Under the pipe span of a field gantry, tension rods are held away from the pipe by sloping struts. This is one of those struts. It joins a 6 mm steel flank on the pipe to an 8 mm plate at the rods' node. Both faces lie in one plane, and each takes one M12 bolt; the bolts are 1,018 mm apart. The strut works in tension or compression, up to 3 kN, as the load moves along the span. Past the upper bolt there is 200 mm of free room. Past the lower one it may stand out 40 mm at most, because the next strut ends there. It lives outdoors all year, and 20 are needed a year.

Two bolts in one plane and a push of 3 kN call for a straight bar that does not buckle. I take rolled 50 × 50 × 5 angle in S235, sawn to 1,206 mm. Its least radius of gyration is about 9.8 mm, so under a central push its Euler load is near 90 kN. The net section at a bolt hole, 475 − 68 = 407 mm², sees only 7 MPa on average. The bolts hold one leg, though, about 20 mm off the angle's centroid, and the bending brings that leg's edge at the hole to about 25 MPa. S235 yields at 235 MPa, so the bar is still far from its limit.

The hole therefore matters more than the load. A 13.5 mm hole 28 mm from the heel has its centre 22 mm from the leg's edge and leaves room for a socket beside the standing leg. Both holes are drilled in a jig, since their pitch sets the node's place. The bar runs 28 mm past the lower bolt and 160 mm past the upper one. An open angle has no cavity to trap zinc or water, so it is simply hot-dip galvanised.

The model, in FreeCAD:

```python
"""Strut right."""

import FreeCAD as App
import Part
from FreeCAD import Vector
from math import sqrt

STRUT = 50
STRUT_WALL = 5
STRUT_GAUGE = 28
STRUT_RUN = 720
STRUT_OVER = 160
STRUT_TAIL = 28
STRUT_PITCH = STRUT_RUN * sqrt(2)
CLEAR = {3: 3.4, 4: 4.5, 5: 5.5, 6: 6.6, 8: 9, 10: 11, 12: 13.5, 14: 15.5, 16: 17.5}  # ISO 273 medium


def angle_bar(size, wall, start, end, holes):
    """Rolled angle along X, its heel on the axis."""
    points = [(0, 0), (size, 0), (size, wall), (wall, wall), (wall, size), (0, size), (0, 0)]
    outline = Part.makePolygon([Vector(start, y, z) for y, z in points])
    bar = Part.Face(outline).extrude(Vector(end - start, 0, 0))
    return bar.cut(holes)


def bolt_line(places, gauge, wall):
    return [Part.makeCylinder(CLEAR[12] / 2, wall + 2, Vector(x, gauge, -1)) for x in places]


STRUT_RIGHT = (STRUT, STRUT_WALL, -round(STRUT_PITCH) - STRUT_TAIL, STRUT_OVER, bolt_line((0, -STRUT_PITCH), STRUT_GAUGE, STRUT_WALL))


def make_strut_right():
    return angle_bar(*STRUT_RIGHT)


result = make_strut_right()
Part.show(result)
```
